This sliding catch keeps the handle of a server drive tray shut until a finger pushes it to the left. Taking the axis of its fixed vertical 2 mm guide pin and the tray's underside as datum, in mm: the handle's tongue has its holding face 0.5 behind, ends 5.2 to the right and spans 5.3 to 10.9 up. Behind that face its end ramps away to the right, at 30 degrees from the fore-and-aft line. The handle's front plate ends 7.0 to the right. The housing is open from 2.1 to 14.1 up, has its front plane 3.0 ahead and its left wall 11.6 to the left. A coil spring of 3.2 outside diameter, 10.8 free and 1 N/mm, pushes from that wall, 0.3 behind the pin and 8.1 up. Two clear bars, 1.2 square, must pass to the front at 2.4 and 4.7 left, 3.0 up. A tug on the handle puts 33 N on the catch. Release needs under 10 N, air should pass, plastics are V-0, and the yearly need is 200,000.

I overlap the tongue by 1.6 mm and let the latch travel 2.2 mm, so it clears with 0.6 mm to spare. Slots 4.2 x 2.2 mm on the guide pin set both ends of that travel without another stop.

The spring sits on a 2 x 6 mm spigot, and its seat leaves it 8.75 mm long at rest. That gives about 2.1 N, rising to 4.3 N when pushed, well under the limit.

The catch is a bar 2 mm thick across an 8 mm high window. Under 33 N it sees about 30 MPa if its ends are held fast, and up to 50 MPa if they give. That is not far below the yield of PC-ABS V0, so it needs a test. Its front slopes at 35 degrees, so that the tongue can push it aside as the handle shuts. An upright rib stands 2 mm proud for the finger.

Each clear bar is gripped in a hole 0.03 mm undersize and runs in its own channel, so the two lights stay apart. The part is injection moulded, parted at half height, with slides from the front and left.

The part in FreeCAD (millimetres):

```python
"""Latch. x runs rearward from the back of the housing (the bezel), y to the left from the tray's middle, z up from its underside.
The guide pin's axis stands at GUIDE_PIN."""

from math import degrees, radians, sin, tan
import FreeCAD as App
import Part
from FreeCAD import Vector

HEIGHT = 16.2
MID = HEIGHT / 2
DRAFT = 0.6
PLAY = 0.2
EDGE_R = 0.4
BEZEL_HALF, BEZEL_FRONT, WALL = 36.6, -12.8, 2.1
PIN_D = 2
FACE_X, POST_X = -14.7, -13.5
FACE_HALF, INNER_HALF = MID - PLAY, MID - WALL - 0.25
BEVEL_Z, WINDOW_Z = 2.9, (4.8, 12.8)
SEAM_Y = 16
CLEAR_X = -20  # ahead of everything
CATCH_X = -9.3
LATCH_TRAVEL = 2.2
LATCH_WINDOW_END = 28.7
LATCH_RIB = [(FACE_X, 29.3), (-16.7, 30.6), (-16.7, 33.6), (BEZEL_FRONT, 33.8)]
LATCH_BACK_X, LATCH_SIDE_Y = -7.6, 30.4
CATCH_L, CATCH_END_Y, CATCH_ANGLE = 2, 18.4, 35  # steeper than the tongue's ramp
GUIDE_PIN = (-9.8, 22.9)
SPRING_X, SPRING_Y, SPRING_SEAT_T, SPIGOT_D, SPIGOT_L = -9.5, 25.7, 1.5, 2, 6
SPRING_D = 3.2
SPRING_ROOM = SPRING_D / 2 + PLAY
LIGHTS_Y, LIGHT_Z, LIGHT_W = (25.3, 27.6), 3, 1.2
LIGHT_GRIP = 0.03

UP = Vector(0, 0, 1)


def span(u, v):
    """A rectangle from u[0] to u[1] and from v[0] to v[1]."""
    return [(u[0], v[0]), (u[1], v[0]), (u[1], v[1]), (u[0], v[1])]


def level_plane(z):
    """Sketch in (x, y) at z; extrudes toward +z."""
    return App.Placement(Vector(0, 0, z), App.Rotation())


def side_plane(y):
    """Sketch in (x, z) at y; extrudes toward -y."""
    return App.Placement(Vector(0, y, 0), App.Rotation(Vector(1, 0, 0), 90))


def front_plane(x):
    """Sketch in (y, z) at x; extrudes toward +x."""
    return App.Placement(Vector(x, 0, 0), App.Rotation(Vector(1, 1, 1), 120))


def polygon_face(points):
    return Part.Face(Part.makePolygon(points + [points[0]]))


def prism(plane, points, length):
    """A straight prism on the plane."""
    solid = polygon_face([Vector(u, v, 0) for u, v in points]).extrude(UP * length)
    solid.Placement = plane
    return solid


def drafted(plane, points, length, upright=()):
    """A prism that narrows by DRAFT; the points run counterclockwise.
    The sides that start at the points numbered in upright stay square to the plane."""
    base = [Vector(u, v, 0) for u, v in points]
    sides = [(b - a).normalize() for a, b in zip(base, base[1:] + base[:1])]
    leans = [0 if i in upright else length * tan(radians(DRAFT)) for i in range(len(base))]
    top = []
    for i, point in enumerate(base):
        before, after = sides[i - 1], sides[i]
        shift = (after * leans[i - 1] - before * leans[i]) * (1 / before.cross(after).z)
        top.append(point + shift + UP * length)
    base = [plane.multVec(point) for point in base]
    top = [plane.multVec(point) for point in top]
    outlines = [base, top] + [[base[i - 1], base[i], top[i], top[i - 1]] for i in range(len(base))]
    return Part.makeSolid(Part.makeShell([polygon_face(outline) for outline in outlines]))


def inner_corner(point, length):
    """The cone that the draft leaves at an inner corner, from its tip at mid-height."""
    tip = Vector(point[0], point[1], MID)
    cone = Part.makeCone(0, length * tan(radians(DRAFT)), length, tip, UP)
    return cone.rotated(tip, UP, -90)


def rounded_corner(before, corner, after, length):
    """A drafted edge of radius EDGE_R: the points that replace the corner, and the wedge of cone that fills it."""
    before, corner, after = [Vector(x, y, 0) for x, y in (before, corner, after)]
    u, v = (before - corner).normalize(), (after - corner).normalize()
    half = u.getAngle(v) / 2
    centre = corner + (u + v).normalize() * (EDGE_R / sin(half))
    start = corner + u * (EDGE_R / tan(half))
    end = corner + v * (EDGE_R / tan(half))
    narrowed = start + (centre - start).normalize() * (length * tan(radians(DRAFT)))
    profile = polygon_face([centre, start, narrowed + UP * length, centre + UP * length])
    wedge = profile.revolve(centre, UP, 180 - degrees(2 * half))
    wedge.Placement = level_plane(MID).multiply(wedge.Placement)
    return [(p.x, p.y) for p in (start, centre, end)], wedge


def front_openings(recess_y, window_y, back_x):
    """What a slide forms in the latch: the recess over the bevelled lower strip, and the window."""
    recess = prism(
        side_plane(recess_y[1]),
        [(CLEAR_X, BEVEL_Z), (FACE_X, BEVEL_Z), (POST_X, WINDOW_Z[0]), (POST_X, WINDOW_Z[1]), (CLEAR_X, WINDOW_Z[1])],
        recess_y[1] - recess_y[0],
    )
    window = drafted(front_plane(POST_X), span(window_y, WINDOW_Z), back_x - POST_X)
    return recess.fuse(window)


def latch_openings():
    """The latch's window, which runs on between the catch and the spring's seat, and the holes for the light guides."""
    edge, front, seat = SEAM_Y + PLAY / 2, CATCH_X - CATCH_L, SPRING_Y - SPRING_SEAT_T
    catch = prism(
        level_plane(0),
        [(CATCH_X, edge), (0, edge), (0, CATCH_END_Y), (front, CATCH_END_Y), (front, edge + CATCH_L * tan(radians(CATCH_ANGLE)))],
        HEIGHT,
    )
    spring_seat = prism(
        level_plane(0),
        [(SPRING_X - SPRING_D / 2, seat), (0, seat - PLAY), (0, BEZEL_HALF), (SPRING_X - SPRING_D / 2, BEZEL_HALF)],
        HEIGHT,
    )
    light_w = LIGHT_W - LIGHT_GRIP
    lights = [
        Part.makeBox(BEZEL_FRONT - CLEAR_X, light_w, light_w, Vector(CLEAR_X, y - light_w / 2, LIGHT_Z - light_w / 2))
        for y in LIGHTS_Y
    ]
    return (
        front_openings((SEAM_Y - 1, LATCH_RIB[0][1]), (SEAM_Y - 1, LATCH_WINDOW_END), LATCH_BACK_X + 1)
        .cut(catch)
        .cut(spring_seat)
        .fuse(lights)
    )


def spring_room():
    """What a slide forms in the latch from the left: the room round the spring's spigot"""
    return drafted(
        side_plane(BEZEL_HALF),
        span((SPRING_X - SPRING_ROOM - PLAY, LATCH_BACK_X + 1), WINDOW_Z),
        BEZEL_HALF - SPRING_Y,
    )


edge, middle = SEAM_Y + PLAY / 2, level_plane(MID)

# upper half of the plate, in three parts that meet at the rib's inner corner
inner, low, high, back = LATCH_RIB
level_end = (BEZEL_FRONT, inner[1])
square_end = (  # square to the rib's slope
    BEZEL_FRONT,
    inner[1] + (BEZEL_FRONT - inner[0]) * (inner[0] - low[0]) / (low[1] - inner[1]),
)
high_points, high_wedge = rounded_corner(back, high, low, FACE_HALF)
low_points, low_wedge = rounded_corner(high, low, inner, FACE_HALF)
strip = drafted(middle, span((FACE_X, BEZEL_FRONT), (edge, inner[1])), FACE_HALF, upright=(2,))
bend = drafted(middle, [inner, level_end, square_end], FACE_HALF, upright=(0, 2))
bend = bend.cut(inner_corner(inner, FACE_HALF))
rib = drafted(
    middle, [inner, square_end, back, *high_points, *low_points], FACE_HALF, upright=(0, 3, 4, 6, 7)
)
plate = strip.multiFuse([bend, rib, high_wedge, low_wedge]).removeSplitter()
latch = plate.fuse(plate.mirror(Vector(0, 0, MID), UP)).removeSplitter()

# body that slides in the bezel; the back of its catch holds the handle's tongue
body_y = CATCH_END_Y + PLAY
catch_part = drafted(middle, span((POST_X, CATCH_X), (edge, body_y)), INNER_HALF, upright=(2,))
corner_part = drafted(middle, span((POST_X, CATCH_X), (body_y, LATCH_SIDE_Y)), INNER_HALF, upright=(0, 1))
corner_part = corner_part.cut(inner_corner((CATCH_X, body_y), INNER_HALF))
back_part = drafted(middle, span((CATCH_X, LATCH_BACK_X), (body_y, LATCH_SIDE_Y)), INNER_HALF, upright=(3,))
latch = latch.fuse(catch_part.multiFuse([corner_part, back_part]).removeSplitter())
for back_x, start_y in ((CATCH_X, edge), (LATCH_BACK_X, body_y)):
    lower = drafted(middle, span((POST_X, back_x), (start_y, LATCH_SIDE_Y)), INNER_HALF)
    latch = latch.fuse(lower.mirror(Vector(0, 0, MID), UP))
latch = latch.removeSplitter()
latch = latch.cut(latch_openings()).cut(spring_room())

# a channel for each light guide; the rib between them keeps the two lights apart
channel_top = LIGHT_Z + (LIGHT_W + PLAY) / 2
flare = channel_top * tan(radians(DRAFT))
channel_half = (LIGHT_W + PLAY) / 2 + flare
for y in LIGHTS_Y:
    latch = latch.cut(
        drafted(level_plane(0), span((BEZEL_FRONT - flare, flare), (y - channel_half, y + channel_half)), channel_top)
    )

# spigot for the spring
latch = latch.fuse(
    Part.makeCone(
        SPIGOT_D / 2,
        SPIGOT_D / 2 - SPIGOT_L * tan(radians(DRAFT)),
        SPIGOT_L,
        Vector(SPRING_X, SPRING_Y, MID),
        Vector(0, 1, 0),
    )
)

# slots on the guide pin: their ends are the latch's stops
slot_x, slot_y = GUIDE_PIN[0], GUIDE_PIN[1] - LATCH_TRAVEL / 2
slot_r, slot_half = (PIN_D + PLAY) / 2, (LATCH_TRAVEL - PLAY) / 2
right_low = Vector(slot_x + slot_r, slot_y - slot_half, 0)
right_high = Vector(slot_x + slot_r, slot_y + slot_half, 0)
left_high = Vector(slot_x - slot_r, slot_y + slot_half, 0)
left_low = Vector(slot_x - slot_r, slot_y - slot_half, 0)
slot = Part.Wire([
    Part.LineSegment(right_low, right_high).toShape(),
    Part.Arc(right_high, Vector(slot_x, slot_y + slot_half + slot_r, 0), left_high).toShape(),
    Part.LineSegment(left_high, left_low).toShape(),
    Part.Arc(left_low, Vector(slot_x, slot_y - slot_half - slot_r, 0), right_low).toShape(),
])
latch = latch.cut(Part.Face(slot).extrude(UP * HEIGHT))

result = latch.removeSplitter()
Part.show(result)
```
